- Upper half of a clamp that steadies two copper water pipes behind the front panel of a compressor, so that vibration and the pull of a hose don't bend their brazed joints at the panel.
- Datum: midway between the pipes, at the level of their axes.
- Pipes: 10 mm outside, level and parallel, 38 mm apart.
- Lower half: 62 mm long across the pipes and 15 mm wide along them, with its top face 0.5 mm below the datum.
- An M6 bolt passes down through the datum into the machine's base.
- Pipes at 10 to 40 °C, sometimes wet with condensation; light vibration at 48 Hz.
- 300 a year.

Acetal suits a clamp on copper: it grips without scratching the pipe, and condensation doesn't corrode it.

The outline, with both grooves, is milled from 15 mm plate. A laser would taper the grooves over that thickness, so that they bear on one edge, and acetal gives off formaldehyde as it burns. Only the bolt hole, 7 mm, is drilled afterwards, through the edge. A mould wouldn't pay for 300 a year.

The grooves have a 5 mm radius centred on the pipes' axes, but the cap's face stops 0.5 mm above those axes. With the lower half that leaves a gap of 1 mm, so the bolt squeezes the pipes and not the two blocks. The bolt sits midway between the pipes and loads both alike.

The cap is 62 mm long, like its support, and its top lies 16 mm above the pipes' axes. That leaves 11 mm of plastic over each pipe to carry the bolt's force outward. The two top corners are rounded to 3 mm.

The part in OpenSCAD (millimetres):

```openscad
// Saddle cap, drawn upside down: its top is at y = -16.
// The pipes run along z, and the bolt crosses their level at z = 7.5, which is the datum.

$fn = 96;

CLEAR_M6 = 7;
HIGH_TUBE_D = 10;  // outside of the water pipes
WATER_IN_Y = 14;
WATER_OUT_Y = 52;
SADDLE_L = 62;
SADDLE_T = 15;
SADDLE_CAP_H = 16;
SADDLE_GAP = 1;
CORNER_R = 3;
eps = 0.01;

// The water pipes lie on y = 0; a gap between the halves lets the bolt squeeze them.
module clamp_outline(height) {
    difference() {
        hull() {
            for (side = [-1, 1])
                translate([side * (SADDLE_L / 2 - CORNER_R), CORNER_R - height])
                    circle(CORNER_R);
            translate([-SADDLE_L / 2, CORNER_R - height])
                square([SADDLE_L, height - CORNER_R - SADDLE_GAP / 2]);
        }
        for (side = [-1, 1])
            translate([side * (WATER_OUT_Y - WATER_IN_Y) / 2, 0])
                circle(d = HIGH_TUBE_D);
    }
}

module half(height) {
    difference() {
        linear_extrude(SADDLE_T)
            clamp_outline(height);
        translate([0, eps, SADDLE_T / 2])
            rotate([90, 0, 0])
                cylinder(d = CLEAR_M6, h = height + 2 * eps);
    }
}

half(SADDLE_CAP_H);
```
